A camera ball tilts between two arms. This part is one arm, used on both sides, 120 a year. The datum is the ball's centre, x outward along the tilt axis and z up.
- The ball has a 74 mm radius and a flat side at x = 46.
- On one side a 42 mm tilt motor sits against the arm at x = 63.5, on the other a bearing pin with a 34 mm flange. Both take four M3 screws from outside, on a 26 mm circle.
- The turret's head lies on top at z = 77. It has screw holes at x = 57, 26 mm each side of the axis, and a cable hole between them.
- A 5 mm peg on the ball's flat, 6 mm long and 27 mm from the axis, must be stopped 3° beyond a travel of 130°, centred on straight down.
- Load: half of a 0.8 kg ball at 3.8 g, and 0.2 N·m into a stop.
- The outside should continue the ball's shape. Showers.

The arm has to be stiff for a steady picture, yet light and open inside for cables. I sinter it in nylon as a shell with a 2 mm wall, open toward the ball at x = 47, which leaves a 1 mm gap.

Outside it is a quarter sphere below and half a cylinder above, both of 74 mm radius, cut flat at x = 70.5. The wall stays 2 mm thick behind that flat. A 44 mm boss gives motor or pin its seat at x = 63.5, with a 3 mm floor under the screw heads. A shallow 40 mm recess takes a cover over them.

The top is 9 mm thick, so screws from the head get a full grip, and a 10 mm hole passes the cable.

Two 8 mm posts are the stops, 82° each side of straight down. They run into the outer wall with their whole section and overlap the peg by 4 mm. At 27 mm, 0.2 N·m is only 7 N.

The model, in FreeCAD:

```python
"""Cheek. One arm of the fork, open toward the ball; its two posts stop the ball's peg."""

import math
import FreeCAD as App
import Part
from FreeCAD import Vector

CLEAR = {2: 2.4, 2.9: 3.2, 3: 3.4, 4: 4.5, 5: 5.5}  # clearance holes
PILOT, SMALL_PILOT = 2.3, 1.7  # for tapping screws 2.9 and 2.2
BALL_R = 74
BALL_X = 46
BALL_WALL = 2
CHEEK_X = 70.5
CHEEK_SEAT = 63.5
CHEEK_SCREW = (57, 26)
HEAD_Z = 77
CHEEK_RAMP = (24, 30)  # heights between which the cheek's flat runs out
TILT_MOTOR = (42, 17.5)
TILT_PCDS = (12, 26)
CAP_D = 40
CAP_T = 1.2
TILT_RANGE, TILT_OVERRUN, TILT_STOP_R, TILT_PEG_D, TILT_POST_D = (-20, 110), 3, 27, 5, 8  # the hard stops lie a little beyond the range


def boss(d, start, end):
    way = Vector(*end) - Vector(*start)
    return Part.makeCylinder(d / 2, way.Length, Vector(*start), way)


def bolt_circle(d, count=4, first=45):
    return [(d / 2 * math.cos(math.radians(a)), d / 2 * math.sin(math.radians(a))) for a in range(first, first + 360, 360 // count)]


HANDS = (1, -1)  # the two sides of the tilt axis, along y


def on_stop_circle(angle):
    """The y and z of a tilt stop, this far round from straight down."""
    return TILT_STOP_R * math.sin(math.radians(angle)), -TILT_STOP_R * math.cos(math.radians(angle))


def bullet(r, top):
    arc = Part.Arc(Vector(0, -r, 0), Vector(0, -r * math.sqrt(0.5), -r * math.sqrt(0.5)), Vector(0, 0, -r)).toShape()
    rest = Part.makePolygon([Vector(0, 0, -r), Vector(0, 0, top), Vector(0, -r, top), Vector(0, -r, 0)])
    face = Part.Face(Part.Wire([arc, *rest.Edges]))
    return face.revolve(Vector(0, 0, 0), Vector(0, 0, 1), 180)


inner = BALL_X + 1
swing = (TILT_RANGE[1] - TILT_RANGE[0]) / 2 + TILT_OVERRUN + 2 * math.degrees(math.asin((TILT_PEG_D + TILT_POST_D) / 4 / TILT_STOP_R))

# it leaves the posts, and a full wall behind the flat
hollow = bullet(BALL_R - BALL_WALL, HEAD_Z - 9)
wall_x = CHEEK_X - BALL_WALL
hollow = hollow.cut(Part.makeBox(BALL_R - wall_x, 2 * BALL_R, CHEEK_RAMP[1] + BALL_R, Vector(wall_x, -BALL_R, -BALL_R)))
for s in HANDS:
    y, z = on_stop_circle(s * swing)
    hollow = hollow.cut(boss(TILT_POST_D, (inner + 1, y, z), (BALL_R, y, z)))

cheek = bullet(BALL_R, HEAD_Z).cut(hollow)
cheek = cheek.fuse(boss(TILT_MOTOR[0] + 2, (CHEEK_SEAT, 0, 0), (CHEEK_X, 0, 0)))

outline = [
    (inner, -BALL_R),
    (CHEEK_X, -BALL_R),
    (CHEEK_X, CHEEK_RAMP[0]),
    (BALL_R + 1, CHEEK_RAMP[1]),
    (BALL_R + 1, HEAD_Z),
    (inner, HEAD_Z),
]
profile = Part.Face(Part.makePolygon([Vector(x, -BALL_R, z) for x, z in outline + outline[:1]]))
cheek = cheek.common(profile.extrude(Vector(0, 2 * BALL_R, 0)))

cheek = cheek.cut(boss(CAP_D, (CHEEK_X - CAP_T, 0, 0), (BALL_R, 0, 0)))
ring = boss(CAP_D - 4, (CHEEK_SEAT + 3, 0, 0), (BALL_R, 0, 0)).cut(boss(7, (CHEEK_SEAT + 3, 0, 0), (BALL_R, 0, 0)))
cheek = cheek.cut(ring)

holes = [boss(SMALL_PILOT, (CHEEK_SEAT, 0, 0), (BALL_R, 0, 0))]
holes += [boss(CLEAR[3], (CHEEK_SEAT, y, z), (BALL_R, y, z)) for y, z in bolt_circle(TILT_PCDS[1])]
holes.append(boss(10, (CHEEK_SCREW[0], 0, HEAD_Z - 10), (CHEEK_SCREW[0], 0, HEAD_Z)))
holes += [boss(PILOT, (CHEEK_SCREW[0], s * CHEEK_SCREW[1], HEAD_Z - 10), (CHEEK_SCREW[0], s * CHEEK_SCREW[1], HEAD_Z)) for s in HANDS]
for hole in holes:
    cheek = cheek.cut(hole)

result = cheek.removeSplitter()
Part.show(result)
```
